- A thin breather pipe comes down behind a transformer's oil conservator and carries a silica gel breather at its lower end. The stay ties the pipe's lower part to the conservator's rear bracket.
- Datum: the bracket's flat, upright rear face.
- The pipe is 21.3 mm outside. Where it is to be held it runs level and parallel to that face, with its axis 270 mm away, and is straight for 120 mm.
- Pipe and breather together weigh about 4 kg. In transport they are jolted sideways at 0.8 g.
- Pipe and bracket are mild steel and never come apart.
- 60 a year.

Without a stay, the pipe would swing from its weld at the top of the drum at every jolt, with the breather's weight at its far end. A plain strip of mild steel plate between bracket and pipe stops that. It is welded to both and needs no clip or screw, since they never come apart.

- **Length.** 270 − 21.3/2 = 259.35 mm. Its square end butts against the pipe's side.
- **Width.** 35 mm along the pipe, well inside the straight stretch, so the weld keeps off the bends.
- **Thickness.** 12.7 mm. That is less than the pipe's 21.3 mm, which leaves a corner above and below for the weld. If the stay alone carried the full 4 kg at its tip, it would see 39 N × 259 mm/(35 × 12.7²/6) = 11 MPa at the bracket. The sideways jolt bends it across its stiffer 35 mm.

It is cut flat from plate and painted after welding.

The part in OpenSCAD (millimetres):

```openscad
// Pipe stay, level as fitted. The origin is the middle of its underside:
// the end at -Y meets the bracket's rear face, the end at +Y the pipe.
// BRACKET_Y and BREATHER_Y count from the transformer's middle; only their difference matters here.

$fn = 96;

T13 = 12.7;
DN15 = [21.3, 2.6];
BRACKET_Y = 470;
BREATHER_Y = 740;
PIPE_STAY_W = 35;
PIPE_STAY_L = BREATHER_Y - DN15[0] / 2 - BRACKET_Y;

translate([-PIPE_STAY_W / 2, -PIPE_STAY_L / 2, 0])
    cube([PIPE_STAY_W, PIPE_STAY_L, T13]);
```
